We need the support that carries a telescope's roller drive on its welded base. It stands on a strut of steel tube whose upper face is 51 mm wide, 41 mm of that flat between the corner radii. Take that face as z = 0. The drive's steel mounting pad, 10 mm thick, lies parallel to it with its underside at z = 41, and the pad's nearest edge runs along the strut 20 mm from the support's centre. The drive is bolted to the pad over three 3 mm shims, which peel in layers of 0.05 mm.

The roller pushes back with a steady 870 N, level with z = 73.5, along a line that passes 113 mm to one side of the support's centre. Up to 260 N acts at right angles to that, 30 mm from the centre. The roller must not tilt or wander. The telescope stands in a shed with dew and frost. Six a year.

The push passes 113 mm beside the support, so it twists it with about 106 N m as well as bending it. That calls for a closed section. I saw a 41 mm length of 38 × 38 × 3 mm square steel tube, which needs no other shaping and welds to both neighbours.

Twist gives 106,000/(2 × 35² × 3) = 14 MPa. Bending at the strut, 908 N × 73.5 mm over about 4,200 mm³, gives 16 MPa, or 21 if it acts across the corners. Both are low, which is what a drive that must not wander needs.

The 38 mm width stays on the strut's 41 mm flat and inside the pad's edge at 20 mm. Both ends are square cuts, so the saw sets the pad parallel to the strut before welding. The welds will pull it a little, and the shims under the drive take that out. Welding closes the tube, so a 5 mm hole halfway up one side lets the hot air out. Paint keeps the dew off the outside. It doesn't reach the inside, so a dab of sealant shuts the hole after painting.

The part in build123d (millimetres):

```python
"""Drive stool."""

import math
from build123d import *

def tan(angle):
    return math.tan(math.radians(angle))


RAIL = 76
RAIL_WALL = 3
RAIL_R = 5
STRUT_Z = -781
VENT = 5  # vents for welding closed tubes
FORK_BACK = -625
HUB_LENGTH = 32
DISK_T = 25
CHANNEL_W = 39
BRACKET_SHIM = 3
DRIVE_PAD_T = 10
STOOL = 38
X = Vector(1, 0, 0)
Z = Vector(0, 0, 1)


def at(origin, z=Z, x=None):
    """A place from its origin and axes."""
    return Location(Plane(Vector(origin), x_dir=x, z_dir=Vector(z)))


def hole(start, along, d, depth, **more):
    """A row of a hole table: a drilled hole, with its full diameter to that depth."""
    return dict(at=Vector(start), along=Vector(along).normalized(), d=d, depth=depth, **more)


def drill(holes):
    """Cuts the holes of a table, each with the drill's point; threads stand at their major diameter."""
    for h in holes:
        r = h.get("ream", h["d"]) / 2
        mouth = [(h["tap"] / 2, -4), (h["tap"] / 2, h["tap_depth"]), (r, h["tap_depth"])] if "tap" in h else [(r, -4)]
        section = Plane.XZ * Face(Wire.make_polygon([(0, -4), *mouth, (r, h["depth"]), (0, h["depth"] + r / tan(59))]))
        add(at(h["at"], h["along"]) * Solid.revolve(section, 360, Axis.Z), mode=Mode.SUBTRACT)


def box_section(w, h, wall, r):
    with BuildSketch() as sketch:
        RectangleRounded(w, h, r)
        if r > wall:
            RectangleRounded(w - 2 * wall, h - 2 * wall, r - wall, mode=Mode.SUBTRACT)
        else:
            Rectangle(w - 2 * wall, h - 2 * wall, mode=Mode.SUBTRACT)
    return sketch.sketch


def sawn(section, start, end, start_cut=(0, 0), end_cut=(0, 0)):
    """A length of section along z between two saw cuts, each a mitre along x and a bevel along y."""
    extrude(Pos(0, 0, start - 100) * section, amount=end - start + 200, dir=Z)
    for z, (mitre, bevel), keep in ((start, start_cut, Keep.TOP), (end, end_cut, Keep.BOTTOM)):
        split(bisect_by=Plane((0, 0, z), z_dir=(-tan(mitre), -tan(bevel), 1)), keep=keep)


HUB_END = FORK_BACK - HUB_LENGTH
POLAR_DISK_MID = HUB_END - DISK_T / 2
SHIM_END = CHANNEL_W / 2 + BRACKET_SHIM
STOOL_LENGTH = POLAR_DISK_MID - SHIM_END - DRIVE_PAD_T - STRUT_Z - RAIL / 2
STOOL_SECTION = (STOOL, STOOL, RAIL_WALL, RAIL_R)
STOOL_HOLES = [hole((STOOL / 2, 0, STOOL_LENGTH / 2), -X, VENT, 6)]

with BuildPart() as stool:
    sawn(box_section(*STOOL_SECTION), 0, STOOL_LENGTH)
    drill(STOOL_HOLES)

result = stool.part
```
